We need the foot of a vacuum hood, 30 a year. Heights are from the baseplate's face.

- The baseplate is flat and plain, with twelve M6 threads on a 158 mm circle. Keep within a 190 mm circle.
- The hood's wall is a steel tube, 142 mm outside and 135 mm inside. Its square end must rest 6 mm up, and is welded from inside the hood.
- A fixture 115 mm across passes through the middle.

Air pushes the tube down with 1.6 kN. A knock of 400 N can come sideways 201 mm up. The joint must hold 1e-8 mbar and a 150 °C bake without grease. The hood is lifted off several times a week, and its seal must come away with it. Welding will warp the foot a little.

The baseplate has no groove, so this flange carries the seal. I choose 304L, a laser-cut ring turned on both sides and drilled. The sealing face and groove are turned after welding, which removes the warp.

- **Outside:** 172 × 9 mm, with twelve 6.6 mm holes. The knock loads the worst screw with about 4 × 80 Nm / (12 × 0.158 m) = 170 N, little for M6.
- **Socket:** 142.4 mm wide and 3 mm deep. A tube to ISO 1127 D4 can be 142.7 mm and would not enter, so measure the tubes first and bore the socket 0.4 mm wider than the largest. The tube stands on its shoulder, so the weld need not carry the air load.
- **Bore:** 128 mm. It passes the fixture and leaves a 3.5 mm ledge inside the tube for a fillet weld.
- **Groove:** a dovetail on 140 mm, 2.3 mm deep, for a 137 × 3 mm FKM ring. Squeeze is 0.7 / 3 = 23 %. The mouth is narrower than the cord and keeps the ring in. Under the socket, 3.7 mm of steel remains.

The part in build123d (millimetres):

```python
"""Base flange."""

from math import radians, tan
from build123d import *

EDGE = 0.4  # chamfer on the rims, and lead-in of the weld sockets
BREAK = 0.25  # chamfer on bolt holes
PLAY = 0.4  # on the socket's diameter: takes a tube up to 142.4 mm; ISO 1127 D4 (0.5%) would allow 142.7, so measure the tube and bore the socket to suit
DOVETAIL, DOVETAIL_R = 60, 0.15  # flanks and corners of the grooves that keep their ring
BASE_D, BASE_T = 172, 9
BASE_CIRCLE, BASE_HOLES, BASE_HOLE_D = 158, 12, 6.6
BASE_BORE, BASE_SOCKET = 128, 3  # leaves a ledge for the fillet weld inside the shell
BASE_RING, BASE_CORD = 137, 3  # bore and cord of the FKM O-ring
BASE_GROOVE = (BASE_RING + BASE_CORD, 2.5, 2.3)  # mean diameter, mouth, depth: 23% squeeze, 80% fill
SHELL_D = 142
UP = (Align.CENTER, Align.CENTER, Align.MIN)


def rims(part, d):
    """The circular edges of diameter d, lowest first."""
    return part.edges().filter_by(GeomType.CIRCLE).filter_by(lambda e: abs(2 * e.radius - d) < 0.01).sort_by(Axis.Z)


def dovetail(d, mouth, depth):
    """What a face at z = 0 loses for a groove whose mouth is narrower than its O-ring."""
    floor = mouth + 2 * depth / tan(radians(DOVETAIL))
    with BuildPart() as groove:
        with BuildSketch(Plane.XZ) as section:
            with Locations((d / 2, 0)):
                Trapezoid(floor, depth, DOVETAIL, align=(Align.CENTER, Align.MAX))
                Rectangle(floor, depth, align=(Align.CENTER, Align.MIN))
            fillet(section.vertices(), DOVETAIL_R)
        revolve(axis=Axis.Z)
    return groove.part


with BuildPart() as flange:
    Cylinder(BASE_D / 2, BASE_T, align=UP)
    with Locations((0, 0, BASE_T)):
        CounterBoreHole(BASE_BORE / 2, (SHELL_D + PLAY) / 2, BASE_SOCKET)
    with Locations(Plane.XY.offset(BASE_T), -Plane.XY), PolarLocations(BASE_CIRCLE / 2, BASE_HOLES):
        CounterSinkHole(BASE_HOLE_D / 2, BASE_HOLE_D / 2 + BREAK, counter_sink_angle=90)
    with Locations(-Plane.XY):
        add(dovetail(*BASE_GROOVE), mode=Mode.SUBTRACT)
    chamfer([*rims(flange, BASE_D), rims(flange, SHELL_D + PLAY)[-1]], EDGE)

result = flange.part
```
